- One of two upright side plates that hold a quadcopter's flight camera, and a 120 g action camera above it.
- Datum: frame centre, x forward; z = 0 on the lower deck.
- Decks, each 2 mm thick: the lower from z = -2 to 0, the upper from 15 to 17. Standoff screws draw them together.
- Lower deck: a slot ending at x = 48 and a window from x = 53.5 to 64.5. Upper deck: an opening from x = 42.2 to 64.5.
- Flight camera: M2 screw at (53, 12.35).
- Cross standoff: M3 screw at (59, 32.35).
- A 2 mm ramp rises forward at 30 degrees from its lower rear edge at (34.1, 17.4). Its 12 mm tab starts 7 mm along it.
- A 15 mm strap holds the action camera.
- No screws into the decks. Floor at z = -9.65.
- Outdoor use, in flight; low cost; 600 a year.

With no screws allowed, the decks themselves must clamp the plate. It stands on the lower deck just behind the window. A shoulder at the rear reaches 3.2 mm under the upper deck, and a hook at the front reaches 2 mm under the lower one. Both are 0.04 mm proud, so tightening the standoffs nips them. A tab butts against the slot's end at x = 48 and stops it going forward.

Above the roof the upper edge climbs at 30 degrees, parallel to the ramp and 2 mm above it, to a rounded peak about the cross standoff. The heel and toe hang 0.2 mm over the upper deck and bear on it only in a crash.

Everything is in one plane, so I rout it from 2 mm 3K carbon-epoxy laminate and leave the edges square to seat. The plate is sized for that laminate's 50 GPa and 600 MPa. Phenolic laminate has about a fifth of either, so a plate of it must not fly. A 17 x 2 mm slot takes the strap. The thinnest web, 1.7 mm, lies above the ramp's mortise. That is the place to watch.

The model, in CadQuery:

```python
"""Camera cheek. In the frame's x and z, drawn flat; z = 0 is the floor here, 9.65 below the brief's datum. The two upper edges touch a circle about the cross standoff."""

import math
import cadquery as cq

BAY = 15
ARM_T, PLATE_T = 4, 2
M3_CLEAR = 3.2
M2_CLEAR = 2.2
HEAD_H = 1.65
Z_CLAMP = HEAD_H
Z_ARM = Z_CLAMP + PLATE_T
Z_LOWER = Z_ARM + ARM_T
Z_BAY = Z_LOWER + PLATE_T
Z_TOP = Z_BAY + BAY
Z_ROOF = Z_TOP + PLATE_T
PLAY = 0.1  # of a tab in its slot; sheet is picked within 0.1
NIP = 0.04  # a face that the screws draw tight stands proud so far
FINE_RELIEF_R, RELIEF_IN = 0.65, 0.68  # dog-bones in corners that take a square edge, and their inset in radii
STRAP_W = 2
WINDOW_FRONT = 64.5
CAMERA_PIVOT = (53, 22)  # the camera's corners swing on R11.8 about it
RAMP_ANGLE = 30
APEX, APEX_R = (59, 42), 3.5
CHEEK_HEEL, CHEEK_BACK, CHEEK_TOE, BROW_ANGLE = 33, 39, 73, 53
CHEEK_FRONT = [(61.5, 14, 8), (58, 24, 3)]
CHEEK_SLIT = (54, 62.5, 1.9)  # from, to, height over the top deck
KEEL_FROM, CHEEK_KEEL, CHIN_Z = 57.5, (64, 2.3, 2), 5.5
CHEEK_WINDOW = [(53.1, 31, 0.9), (67.5, 31, 1.2), (64, 37.2, 3)]
CAMERA_STRAP, CAMERA_STRAP_AT = 17, (17.5, -3.1)  # slot for a 15 mm strap, from the ramp's lower rear edge
SHOULDER, HOOK = 3.2, 2  # reach under the top deck and under the lower deck
HOOK_GAP = 0.9
HEEL_GAP = 0.2  # of heel and toe over the top deck; they bear in a crash
CHEEK_KNEE = 19  # below it the back slopes in, to pass through the top deck
CHEEK_TAB = (45, 48)  # from, to; it butts forward in its slot, and the top deck's edge keeps it there
TOP_WINDOW_REAR = CHEEK_BACK + SHOULDER
RAMP_L, RAMP_DROP, RAMP_GAP = 26, 2, 3
RAMP_TAB = (7, 19)  # from, to


def profile(corners):
    """A plate with a closed outline through corners (x, y, radius)."""
    plate = cq.Workplane("XY").polyline([(x, y) for x, y, _ in corners]).close().extrude(PLATE_T)
    for x, y, radius in corners:
        if radius:
            plate = plate.edges(cq.selectors.NearestToPointSelector((x, y, PLATE_T / 2))).fillet(radius)
    return plate


def reliefs(corners):
    """Centres of dog-bones at inside corners (x, y, way in x, way in y); the ways point into the opening."""
    inset = RELIEF_IN * FINE_RELIEF_R
    return [(x + dx * inset, y + dy * inset) for x, y, dx, dy in corners]


def mortise(length, width):
    """A slot for a square-edged tab, about its centre."""
    corners = [(a * length / 2, b * width / 2, -a, -b) for a in (1, -1) for b in (1, -1)]
    return cq.Sketch().rect(length, width).push(reliefs(corners)).circle(FINE_RELIEF_R).reset().clean()


slope = math.radians(RAMP_ANGLE)
ramp = cq.Workplane(
    cq.Plane(origin=(*APEX, 0), xDir=(math.cos(slope), math.sin(slope), 0), normal=(0, 0, 1))
).center(-RAMP_L - RAMP_GAP, APEX_R - RAMP_DROP - PLATE_T)

peak_r = APEX_R / math.cos(math.radians(BROW_ANGLE + RAMP_ANGLE) / 2)
peak_turn = math.radians(RAMP_ANGLE - BROW_ANGLE) / 2
peak_x = APEX[0] - peak_r * math.sin(peak_turn)
peak_y = APEX[1] + peak_r * math.cos(peak_turn)
heel_z = peak_y - (peak_x - CHEEK_HEEL) * math.tan(math.radians(RAMP_ANGLE))
toe_z = peak_y - (CHEEK_TOE - peak_x) * math.tan(math.radians(BROW_ANGLE))
sole, shoulder_z, hook_z = Z_ROOF + HEEL_GAP, Z_TOP + NIP, Z_LOWER + NIP
hook_from, hook_to = WINDOW_FRONT - HOOK_GAP, WINDOW_FRONT + HOOK
slit_from, slit_to, slit_h = CHEEK_SLIT
tab_from, tab_to = CHEEK_TAB

cheek = profile([
    (CHEEK_HEEL, sole, 0.5), (TOP_WINDOW_REAR, sole, 0), (TOP_WINDOW_REAR, shoulder_z, 0), (CHEEK_BACK, shoulder_z, 0.5), (CHEEK_BACK, CHEEK_KNEE, 3),
    (tab_from, Z_BAY, 1), (tab_from, Z_LOWER, 0.5), (tab_to, Z_LOWER, 0.5), (tab_to, Z_BAY, 0),
    (KEEL_FROM, Z_BAY, FINE_RELIEF_R), (KEEL_FROM, Z_LOWER, 1), CHEEK_KEEL,
    (hook_to, CHIN_Z, 1), (hook_to, hook_z, 0.7), (hook_from, hook_z, FINE_RELIEF_R), (hook_from, Z_BAY, 2), *CHEEK_FRONT,
    (slit_from, Z_ROOF, 0.9), (slit_from, Z_ROOF + slit_h, 0.9), (slit_to, Z_ROOF + slit_h, 0.9), (slit_to, sole, 0.5),
    (CHEEK_TOE, sole, 0.5), (CHEEK_TOE, toe_z, 1), (peak_x, peak_y, APEX_R), (CHEEK_HEEL, heel_z, 1)])

corner_reliefs = (
    cq.Workplane("XY")
    .pushPoints([
        *reliefs([(TOP_WINDOW_REAR, shoulder_z, -1, 1)]),
        (TOP_WINDOW_REAR - FINE_RELIEF_R, sole), (tab_to + FINE_RELIEF_R, Z_BAY),  # these reliefs leave the butting faces whole
    ])
    .circle(FINE_RELIEF_R)
    .extrude(PLATE_T)
)
ramp_slot = (
    ramp.pushPoints([(sum(RAMP_TAB) / 2, PLATE_T / 2)])
    .placeSketch(mortise(RAMP_TAB[1] - RAMP_TAB[0] + PLAY, PLATE_T + PLAY))
    .extrude(PLATE_T)
)
strap_slot = ramp.pushPoints([CAMERA_STRAP_AT]).slot2D(CAMERA_STRAP, STRAP_W).extrude(PLATE_T)

cheek = (
    cheek.cut(corner_reliefs)
    .cut(profile(CHEEK_WINDOW))
    .cut(ramp_slot)
    .cut(strap_slot)
    .cut(cq.Workplane("XY").pushPoints([APEX]).circle(M3_CLEAR / 2).extrude(PLATE_T))
    .cut(cq.Workplane("XY").pushPoints([CAMERA_PIVOT]).circle(M2_CLEAR / 2).extrude(PLATE_T))
)

result = cheek
```
